- Two of these hold a belt-drive motor's plate at a distance from a sheet wall, one above and one below the drive belt.
- The wall and the plate are 64 mm apart.
- Datum: the motor's axis. The screw lines lie 108 mm above and below it.
- Wall side: M10 screws at ±40 mm along the wall, in slots that allow 6 mm of belt adjustment; 20 mm of each reaches past the wall.
- Plate side: M10 screws at ±18 mm, also reaching in 20 mm.
- Pulley and belt stay within 60 mm of the axis height.
- Loads: 2.4 kN of belt pull at the peak, along the wall; a 38 kg motor centred 204 mm from the wall.
- 120 a year.

A solid block is enough here: 110 x 64 x 20 mm in 6061, milled all over so that its two end faces are parallel and the motor stands square to the belt.

The 64 mm is given. The 110 mm length leaves 15 mm beyond the wall screws, and 20 mm of thickness leaves 5 mm of metal on each side of an M10 thread. The block's inner face then lies 98 mm from the motor's axis, well clear of the belt.

The motor's weight acts on the pair as push and pull: 373 N x 204 / 216 = 352 N each. Half of the belt's peak pull, 1.2 kN, runs along the block's long side, where it is stiffest.

The threads are blind, 25 mm deep on the wall side and 23 mm on the plate side. The screws engage by two diameters, which aluminium needs, and do not bottom.

The part in CadQuery (millimetres):

```python
"""Motor spacer. The origin is the middle of the block, 108 mm above or below the motor's axis; x runs along the wall, and the wall side looks along -Y."""

import cadquery as cq

PITCH = {3: 0.5, 4: 0.7, 5: 0.8, 6: 1, 8: 1.25, 10: 1.5, 12: 1.75, 16: 2, 20: 2.5}  # ISO coarse threads
TAP_DRILL = {3: 2.5, 4: 3.3, 5: 4.2, 6: 5, 8: 6.8, 10: 8.5, 12: 10.2, 16: 14, 20: 17.5}
POINT = 0.3  # length of a drill's point, in diameters


def tapped(d, depth):
    """A blind thread from the origin along +Y, with the tap drill three pitches deeper."""
    core, floor = TAP_DRILL[d], depth + 3 * PITCH[d]
    return (
        cq.Workplane("XY")
        .polyline([
            (0, 0),
            (d / 2, 0),
            (d / 2, depth),
            (core / 2, depth),
            (core / 2, floor),
            (0, floor + POINT * core),
        ])
        .close()
        .revolve(360, (0, 0, 0), (0, 1, 0))
    )


TRAY_W = 382
TRAY_T = 3
INSIDE = TRAY_W / 2 - TRAY_T
MOTOR_FACE = -109
MOTOR_PLATE_T = 15
SPACER_L = 110
SPACER_T = 20
SPACER_W = INSIDE + MOTOR_FACE - MOTOR_PLATE_T
MOUNT_HOLES, MOTOR_PLATE_HOLES = (-40, 40), (-18, 18)  # along x

mount_thread = tapped(10, 25)
motor_plate_thread = tapped(10, 23).rotate((0, 0, 0), (0, 0, 1), 180)

spacer = cq.Workplane("XY").box(SPACER_L, SPACER_W, SPACER_T)
for x in MOUNT_HOLES:
    spacer = spacer.cut(mount_thread.translate((x, -SPACER_W / 2, 0)))
for x in MOTOR_PLATE_HOLES:
    spacer = spacer.cut(motor_plate_thread.translate((x, SPACER_W / 2, 0)))

result = spacer
```
